A drone's plastic canopy covers its batteries, which are changed after every flight. It should press on over four points and come off with a firm pull, without tools. Design the fixed half of one such point.

Heights are from the frame's top plate:
- Plate: 1.5 mm thick, with a 4.5 mm hole. Right below it is a pillar with an M4 thread 11 mm deep. The part must also hold the plate down on that pillar.
- Canopy: a rubber grommet with a 4 mm bore, which lies between 7.8 and 12.5 mm when the canopy is seated.
- Headroom: 30 mm.
- Forces: canopy handling and wind only, but thousands of on-and-off cycles.
- Spray and fertiliser salts.
- 400 a year.

The grommet slides over this part several times a day, so I choose stainless steel: a coating would wear off at the edge. 303 turns well from hexagon bar; it resists salts less than 316 does, so it is passivated.

The base keeps the bar's 8 mm hexagon for a spanner and is 7.8 mm high, which is where the grommet rests. Below it an M4 stud, 9 mm long, passes the plate and takes 7.5 mm of the pillar's thread, so the base clamps the plate.

Above the base a 4 mm neck fills the grommet's bore up to 12.5 mm. There it widens over 0.7 mm to a knob of 5.2 mm. The rubber has to stretch by 1.2 mm to pass. The slope under the knob lets a firm pull free it, where a square shoulder would tear the rubber.

The top tapers to 2.4 mm at 16.5 mm height, so the grommet finds its own way on.

CAD program (CadQuery, mm):

```python
"""Canopy post. Screws into a frame post through the top plate. A grommet in the canopy's skirt snaps over its knob, and a firm pull frees it."""

import math

import cadquery as cq

LEAD_IN = 0.5
SKIRT_H = 11
CANOPY_WALL = 1.7
CANOPY_POST_D = 8
CANOPY_POST_STUD = 9
KNOB_NECK = 4
KNOB_D = 5.2
KNOB_H = 4
GROMMET_LIP = 1.5


def turned_piece(*profile):
    """A solid of revolution about z, from (radius, z) corners."""
    return cq.Workplane("XZ").polyline(profile).close().revolve(360, (0, 0), (0, 1))


CANOPY_POST_H, KNOB_Z = SKIRT_H - CANOPY_WALL - GROMMET_LIP, SKIRT_H + GROMMET_LIP
KNOB = [(1.2, KNOB_Z + KNOB_H), (KNOB_D / 2, KNOB_Z + 1.5), (KNOB_D / 2, KNOB_Z + 0.7), (KNOB_NECK / 2, KNOB_Z), (KNOB_NECK / 2, CANOPY_POST_H)]

stud = turned_piece((0, -CANOPY_POST_STUD), (1.5, -CANOPY_POST_STUD), (2, LEAD_IN - CANOPY_POST_STUD), (2, 0), (0, 0))
knob = turned_piece((0, KNOB[0][1]), *KNOB, (0, CANOPY_POST_H))
post = (
    cq.Workplane("XY")
    .polygon(6, CANOPY_POST_D / math.cos(math.pi / 6))
    .extrude(CANOPY_POST_H)
    .union(stud)
    .union(knob)
)

result = post
```
